The blade motor of a robotic mower moves up and down to set the cutting height. Your part carries it, keeps water off it and turns a ring's rotation into lift.

Heights are from the top face of the blade guard under the part, in mid position. The motor is 42 mm across and 66 long, shaft down, with four M3 holes on a 32 circle, a 22 boss and a 36 x 1.5 O-ring under its face. The blade guard screws to the foot with four 2.9 screws on a 31 circle, each through a pad that stands 3 high. It traps a bellows there, whose lip is 1.5 thick with a bead 4.5 high between radii 20.3 and 22.3. A fixed guide, 59.8 in bore, spans 47 to 82, with three slots 3.3 wide to radius 32.2. The ring has three pairs of lugs at 86, from radius 26.9 outward, with 3.5 between the lugs of a pair. Turning it 48° each way must move the part 20 mm each way.

Load: 11 N of weight and 0.3 N m from the motor. 20,000 a year.

20 mm for 48° means a lead of 150 mm. Three ramps, one for each pair of lugs, share the load. They are 3.2 mm thick, reach radius 29.6 and rise from about 62 to 109 mm, which covers the lugs' path from 66 to 106. This puts the cup's top at 112 mm and makes it 110.8 mm tall, as its wall starts at 1.2.

Three ribs run in the guide's slots and stop the cup from turning with the ring or the motor. They start at 27 mm and end at 100, so they stay engaged over the whole travel.

I mould it in PA6-GF30, which stays stiff near a warm motor. The two mould halves part along the ramps, and the wall, 2.1 to 3.7 mm thick, is drafted away from them up and down. No unscrewing core is needed.

The motor stands on a 3 mm floor with a groove for its O-ring. The recess below takes the bellows' bead, and the wall ends 1.2 mm above the guard, so the 1.5 mm lip is squeezed. A notch at the top lets the lead out.

CAD program (build123d, mm):

```python
"""Motor cup."""

import math
from build123d import *

CUT = Mode.SUBTRACT
CUT_Z = 40
CUT_TRAVEL = 20
PINION_TEETH = 13
RING_TEETH = 39
WALL = 3
SMALL_PILOT = 2.3
SMALL_BOSS = 6.2


def flare(z0, z1, draft):
    return abs(z1 - z0) * math.tan(math.radians(draft))


def polar(r, angle, about=(0, 0)):
    return about[0] + r * math.cos(math.radians(angle)), about[1] + r * math.sin(math.radians(angle))


def outline(corners, z=0.0, grow=0.0):
    """A level wire through corners (x, y, radius), anticlockwise, set outward by grow."""
    points, edges, ends = [Vector(c[0], c[1], z) for c in corners], [], []
    for k, corner in enumerate(corners):
        a, b = (points[k] - points[k - 1]).normalized(), (points[(k + 1) % len(points)] - points[k]).normalized()
        out = Vector(a.Y + b.Y, -a.X - b.X) / (1 + a.dot(b))
        p, turn = points[k] + out * grow, math.atan2(a.cross(b).Z, a.dot(b))
        r = max(corner[2] + math.copysign(1, turn) * grow, 0.4) if len(corner) > 2 and corner[2] else 0
        reach = r * math.tan(abs(turn) / 2)
        ends.append((p - a * reach, p - out.normalized() * math.copysign(r / math.cos(turn / 2) - r, turn), p + b * reach, r))
    for (start, middle, end, r), following in zip(ends, ends[1:] + ends[:1]):
        edges += [Edge.make_three_point_arc(start, middle, end)] if r else []
        edges.append(Edge.make_line(end, following[0]))
    return Wire(edges)


def prism(corners, z0, z1, draft=1.0, grow=0.0):
    return Solid.make_loft([outline(corners, z0, grow), outline(corners, z1, grow + flare(z0, z1, draft))], ruled=True)


def oblong(x0, x1, y0, y1, r=0):
    (x0, x1), (y0, y1) = sorted((x0, x1)), sorted((y0, y1))
    return [(x0, y0, r), (x1, y0, r), (x1, y1, r), (x0, y1, r)]


def block(x0, x1, y0, y1, z0, z1, draft=1.0, r=0, grow=0.0):
    return prism(oblong(x0, x1, y0, y1, r), z0, z1, draft, grow)


def turned(profile, at=(0, 0)):
    """A profile (radius, z) revolved about an upright axis."""
    face = Face(Wire.make_polygon([(at[0] + r, at[1], z) for r, z in profile]))
    return Solid.revolve(face, 360, Axis((at[0], at[1], 0), (0, 0, 1)))


def post(at, d, z0, z1, draft=1.0):
    return turned([(0, z0), (d / 2, z0), (d / 2 + flare(z0, z1, draft), z1), (0, z1)], at)


def tube(at, outer, inner, z0, z1, draft=0.6):
    more = flare(z0, z1, draft)
    return turned([(inner / 2, z0), (outer / 2, z0), (outer / 2 + more, z1), (inner / 2 - more, z1)], at)


def pin_hole(at, d, z0, z1, lead=0.4):
    """A cored hole from its floor z0 to its mouth z1, with a lead-in."""
    way = math.copysign(1, z1 - z0)
    return turned([(0, z0), (d / 2, z0), (d / 2, z1 - way * lead), (d / 2 + lead, z1), (0, z1)] if lead else [(0, z0), (d / 2, z0), (d / 2, z1), (0, z1)], at)


def pilot(at, d, z0, z1):
    """The drafted hole of a thread-forming screw, d across at half its depth."""
    way, more = math.copysign(1, z1 - z0), flare(z0, z1, 0.55) / 2
    return turned([(0, z0), (d / 2 - more, z0), (d / 2 + more, z1 - way * 0.4), (d / 2 + more + 0.4, z1), (0, z1)], at)


def around(solid, count, first=0.0):
    return [solid.rotate(Axis.Z, first + 360 * k / count) for k in range(count)]


GEAR_Z = 141
GEAR_W = 8
CUP_RIBS = (90, 210, 330)
KNOB_SWING = 144
GUARD_Z = 16.5
GUARD_T = 2.5
CUP_Z = GUARD_Z + GUARD_T
CUP_R, CUP_H, CUP_FLOOR, RAMP_R, RAMP_T, RIB_R, RIB_Z = 26, 112, 13, 29.6, 3.2, 32, (27, 62, 100)
RING_SWING = KNOB_SWING * PINION_TEETH / RING_TEETH
LEAD = 360 * CUT_TRAVEL / RING_SWING
RAMP_SPAN = (1, 116)
FORK_ANGLE = 59.5
FORK_Z = GEAR_Z + GEAR_W / 2 - CUT_Z - CUP_Z
MOTOR_SCREWS, GUARD_SCREWS = [polar(16, 90 * k) for k in range(4)], [polar(15.5, 45 + 90 * k) for k in range(4)]
GUARD_SINK = 3


def helical(r0, r1, below, above, a0, a1):
    """A stretch of the cup's thread from angle a0 to a1: a rectangle swept along its helix."""
    z = FORK_Z + LEAD * (a0 - FORK_ANGLE) / 360
    section = Face(Wire.make_polygon([(r0, 0, z - below), (r1, 0, z - below), (r1, 0, z + above), (r0, 0, z + above)]))
    return Solid.sweep(section, Edge.make_helix(LEAD, LEAD * (a1 - a0) / 360, CUP_R, (0, 0, z)), is_frenet=True).rotate(Axis.Z, a0)


def cup_rib(out=0.0, back=0.0):
    """A guide rib. It leans a little, as the mould's halves each form one of its flanks."""
    rows = [(RIB_Z[0], RIB_R - 0.72, -0.9, 1.25), (RIB_Z[1], RIB_R - 0.37, -1.25, 1.6), (RIB_Z[2], RIB_R, -1.62, 1.23)]
    return Solid.make_loft([outline(oblong(CUP_R - 2.5, r + out, y0 - back, y1), z) for z, r, y0, y1 in rows], ruled=True)


def under_ramps():
    return around(helical(20, 40, 140, 0, *RAMP_SPAN), 3, CUP_RIBS[0]) + around(cup_rib(7, 3), 3, CUP_RIBS[0])


with BuildPart() as cup:
    # The wall is drafted away from the thread, up and down.
    add(turned([(0, 1.2), (CUP_R - 1.45, 1.2), (CUP_R - 0.05, CUP_H), (0, CUP_H)]))
    add(tube((0, 0), 2 * CUP_R, 2 * CUP_R - 3, CUP_H, 55, 0.7).cut(*under_ramps()))
    add(around(helical(CUP_R - 1.5, RAMP_R, RAMP_T / 2, RAMP_T / 2, *RAMP_SPAN), 3, CUP_RIBS[0]))
    add(around(cup_rib(), 3, CUP_RIBS[0]))
    add(post((0, 0), 44.6, CUP_FLOOR, CUP_H + 1, 0.7), mode=CUT)
    add(post((0, 0), 44.6, CUP_FLOOR - WALL, 0, 1), mode=CUT)
    add([post(p, SMALL_BOSS + 0.8, GUARD_SINK, CUP_FLOOR - 1) for p in GUARD_SCREWS])
    add([pilot(p, SMALL_PILOT, GUARD_SINK + 8, GUARD_SINK) for p in GUARD_SCREWS] + [pin_hole(p, 3.3, 5, CUP_FLOOR, 0) for p in MOTOR_SCREWS] + [pin_hole((0, 0), 22.1, 5, CUP_FLOOR)], mode=CUT)
    add(tube((0, 0), 39.9, 35.9, CUP_FLOOR - 1.15, CUP_FLOOR + 0.1), mode=CUT)  # groove of the motor's seal
    add(block(20, 27.5, -5, 5, 88, CUP_H + 1, 3).rotate(Axis.Z, CUP_RIBS[1] + 25), mode=CUT)  # way of the motor's lead

result = cup.part
```
